- Carries brake and encoder of a hand-pushed carriage; the thumb pushes here.
- Datum: plate under the carriage's centre; x right, y forward, z up.
- Frame: rear wall y −24, rim z 57.5. Ledge 26.2 wide at z 49, to y −18.3, with 3 mm dowels at x ±3.5 (4 high) and M3 screws from below at x ±9.5, all at y −21.15.
- Wheel: Ø32, axle y −45, z 16, x −32.5 to −48.6.
- Brake: M6 at x −40.3, y −42.5, lifting with 150 N. Its Ø9 parts work below z 46.8. Cross pins (along y): x −38.1, z 38.5; x −40.3, z 43.3.
- Encoder housing: x −12 to 17, y −48 to −31, top z 55; M3 threads in rear face at x −8, 0, z 50.3. Ø10 cable nut above, x 12, y −39.5.
- Encoder wheel: Ø19.2, x −25.2 to −21.9, then a Ø12 hub to x −16.8; y −39.5, z 34.3.
- Wet, outdoors; 200 a year.

One piece must hold the brake over the wheel and the encoder over the axle. I mill it from 6061-T6 and anodise it; 200 a year don't pay for a die.

A tongue 8.5 mm thick lies on the frame's ledge, flush with the rim. Its dowel holes are 3.05 mm, so the block lifts off, and the body stands 0.2 mm clear of the frame's wall. The brake pries the tongue up: 150 × 24.2/2.85 = 1,270 N over two M3 screws. Tightened to 1 N m, each gives about 1,670 N.

The wheel arch has an 18 mm radius, 2 mm off the wheel. Above it, a 9.2 mm bore ends in a flat roof at z 46.8, with 9.1 mm of M6 thread over it. Two 3 mm holes from the frame's side let the pins be driven in.

The encoder bay opens downwards and to the right, under a 2.5 mm roof, with a notch for the cable nut. A dish 3 mm deep takes the thumb, and the encoder's screw heads sink into it.

CAD program (CadQuery, mm):

```python
"""Rear block."""

import math
import cadquery as cq

LEAD_IN = 0.3  # chamfer on the mouths of the dowel holes and the screw heads' bores
ROUNDING = 1.5  # top edges of frame and block
WHEEL_D = 32
AXLE_Y, AXLE_Z = 45, WHEEL_D / 2
FRAME_Y = 24
RIM = 57.5
OPENING_Y = 18.3
TONGUE_X = 13
TONGUE_Z = 49
DOWEL_D = 3
DOWEL_X = 3.5
DOWEL_SLIP = 0.05
DOWEL_Y = -(FRAME_Y + OPENING_Y) / 2
TONGUE_HOLE_L = 5.5
BLOCK_SCREW = 3
BLOCK_SCREW_X = 9.5
BLOCK_THREAD_L = 6.3
BLOCK_LEFT, BLOCK_RIGHT, ROOF_RIGHT, BLOCK_FACE, BLOCK_BOTTOM = -49, 19.5, 16, -58.7, 28
BLOCK_RELIEF = 0.2  # off the frame's wall, so that the dowels alone place the block
BLOCK_BACK = -FRAME_Y - BLOCK_RELIEF
BLOCK_CORNER_R, BLOCK_END_R, BLOCK_TIP_R, BLOCK_HEEL_R = 4, 3, 2, 2
ARCH_R, ARCH_END = 18, -31.5
DISH_D, DISH_DEPTH, DISH_Z = 32, 3, 46.5
DISH_R = (DISH_D**2 / 4 + DISH_DEPTH**2) / (2 * DISH_DEPTH)
DISH_CENTRE = (0, BLOCK_FACE + DISH_DEPTH - DISH_R, DISH_Z)
NOTCH_R = 6.5
MOUNT_X, MOUNT_Z, MOUNT_BORE, MOUNT_HOLE, MOUNT_SEAT = (-8, 0), 50.3, 6.2, 3.4, -50
BAY_LEFT, BAY_FRONT, BAY_REAR, BAY_TOP, BAY_R = -24, -48, -30.5, 55, 5.5  # encoder bay
ROLLER_BAY_X, ROLLER_BAY_Y, ROLLER_BAY_TOP, ROLLER_BAY_R = (-29.5, -18), (-51, -28), 46, 3.5
BRAKE_X, BRAKE_Y, BRAKE_TIP = -40.3, -42.5, 35.5
BRAKE_THREAD = 6
STUB_L = 5.8
RELEASE_T = 4
RELEASE_PIN_Z = STUB_L + RELEASE_T / 2
PAD_PIN_X = 2.2
PAD_PIN_Z = 3
PUNCH_HOLE, PUNCH_HOLE_END = 3, -55.5  # each pin is driven in from the frame's side, and on into its hole's end to free it
PUNCH_HOLES = [(BRAKE_X + PAD_PIN_X, BRAKE_TIP + PAD_PIN_Z), (BRAKE_X, BRAKE_TIP + RELEASE_PIN_Z)]
PAD_BORE = 9.2
BRAKE_RELEASE = 1.5
PAD_BORE_TOP = BRAKE_TIP + STUB_L + RELEASE_T + BRAKE_RELEASE
SEAT_BORE = 6.2
BRAKE_RUN_OUT = 1.6
ENCODER_Y = -39.5
GLAND_X = 12
NOTCH_END = GLAND_X - NOTCH_R
BLOCK_OUTLINE = [
    (BLOCK_LEFT, BLOCK_BACK, 0), (BLOCK_LEFT, BLOCK_FACE, BLOCK_CORNER_R), (BLOCK_RIGHT, BLOCK_FACE, BLOCK_END_R),
    (BLOCK_RIGHT, BAY_FRONT - 0.5, BLOCK_TIP_R), (NOTCH_END, ENCODER_Y - NOTCH_R + 1.3, NOTCH_R - 0.5),
    (NOTCH_END, ENCODER_Y + NOTCH_R, NOTCH_R - 0.5), (ROOF_RIGHT, ENCODER_Y + NOTCH_R, BLOCK_TIP_R), (ROOF_RIGHT, BLOCK_BACK, 0)]


def rectangle(x0, x1, y0, y1, r=0):
    return [(x0, y0, r), (x1, y0, r), (x1, y1, r), (x0, y1, r)]


def outline(corners):
    """A sketch from (x, y, corner radius) points."""
    points = [c[:2] for c in corners]
    sketch = cq.Sketch().polygon(points + points[:1])
    for x, y, r in corners:
        if r:
            sketch = sketch.reset().vertices(cq.selectors.NearestToPointSelector((x, y, 0))).fillet(r)
    return sketch.reset()


def bore(body, at, along, d, depth, lead_in=LEAD_IN):
    """Cuts a flat-ended hole with a chamfered mouth from the body."""
    at, along = cq.Vector(at), cq.Vector(along)
    body = body.cut(cq.Solid.makeCylinder(d / 2, depth, at, along))
    if lead_in:
        body = body.cut(cq.Solid.makeCone(d / 2 + lead_in, d / 2, lead_in, at, along))
    return body


def dish_mouth(x):
    """Where a screw hole meets the thumb rest, with Z into the metal."""
    radius = cq.Vector(x, math.sqrt(DISH_R**2 - x**2 - (MOUNT_Z - DISH_Z) ** 2), MOUNT_Z - DISH_Z)
    origin = cq.Vector(DISH_CENTRE) + radius - radius.normalized() * (MOUNT_BORE**2 / 8 / DISH_R)
    return cq.Plane(origin=origin, normal=radius)


bottom = cq.Workplane("XY", origin=(0, 0, BLOCK_BOTTOM))

block = bottom.placeSketch(outline(BLOCK_OUTLINE)).extrude(RIM - BLOCK_BOTTOM)
block = block.cut(cq.Workplane("XY", origin=DISH_CENTRE).sphere(DISH_R))  # thumb rest
block = block.faces(">Z").edges("not >Y").fillet(ROUNDING)

# rounded heel, where the block stands proud of the frame's corner
heel = (
    cq.Sketch()
    .rect(2 * BLOCK_HEEL_R, 2 * BLOCK_HEEL_R)
    .push([(BLOCK_HEEL_R, -BLOCK_HEEL_R)])
    .circle(BLOCK_HEEL_R, mode="s")
    .reset()
)
block = block.cut(
    cq.Workplane("XY", origin=(BLOCK_LEFT, BLOCK_BACK, BLOCK_BOTTOM)).placeSketch(heel).extrude(RIM - BLOCK_BOTTOM)
)

# the tongue lies flush in the frame's rim
block = block.union(
    cq.Workplane("XY", origin=(0, 0, TONGUE_Z))
    .placeSketch(outline(rectangle(-TONGUE_X, TONGUE_X, BLOCK_BACK, -OPENING_Y)))
    .extrude(RIM - TONGUE_Z)
)

block = block.cut(
    bottom.placeSketch(outline(rectangle(BAY_LEFT, BLOCK_RIGHT + 2 * BAY_R, BAY_FRONT, BAY_REAR, BAY_R)))
    .extrude(BAY_TOP - BLOCK_BOTTOM)
)
block = block.cut(
    bottom.placeSketch(outline(rectangle(*ROLLER_BAY_X, *ROLLER_BAY_Y, ROLLER_BAY_R)))
    .extrude(ROLLER_BAY_TOP - BLOCK_BOTTOM)
)

block = bore(block, (BLOCK_LEFT, -AXLE_Y, AXLE_Z), (1, 0, 0), 2 * ARCH_R, ARCH_END - BLOCK_LEFT, 0)  # wheel arch
block = bore(block, (BRAKE_X, BRAKE_Y, BLOCK_BOTTOM), (0, 0, 1), PAD_BORE, PAD_BORE_TOP - BLOCK_BOTTOM, 0)
block = bore(block, (BRAKE_X, BRAKE_Y, RIM), (0, 0, -1), BRAKE_THREAD, RIM - PAD_BORE_TOP, 0)
block = bore(block, (BRAKE_X, BRAKE_Y, RIM), (0, 0, -1), SEAT_BORE, BRAKE_RUN_OUT, 0)
for x, z in PUNCH_HOLES:
    block = bore(block, (x, BLOCK_BACK, z), (0, -1, 0), PUNCH_HOLE, BLOCK_BACK - PUNCH_HOLE_END, 0)
for x in MOUNT_X:
    block = bore(block, (x, BLOCK_FACE, MOUNT_Z), (0, 1, 0), MOUNT_BORE, MOUNT_SEAT - BLOCK_FACE, 0)
    mouth = dish_mouth(x)
    cone_r = MOUNT_BORE / 2 + 2 * LEAD_IN
    block = block.cut(cq.Solid.makeCone(cone_r, 0, cone_r, mouth.origin - mouth.zDir * LEAD_IN, mouth.zDir))
    block = bore(block, (x, MOUNT_SEAT, MOUNT_Z), (0, 1, 0), MOUNT_HOLE, BAY_FRONT - MOUNT_SEAT, 0)
for x in (-BLOCK_SCREW_X, BLOCK_SCREW_X):
    block = bore(block, (x, DOWEL_Y, TONGUE_Z), (0, 0, 1), BLOCK_SCREW, BLOCK_THREAD_L, 0)
for x in (-DOWEL_X, DOWEL_X):
    block = bore(block, (x, DOWEL_Y, TONGUE_Z), (0, 0, 1), DOWEL_D + DOWEL_SLIP, TONGUE_HOLE_L)

result = block
```
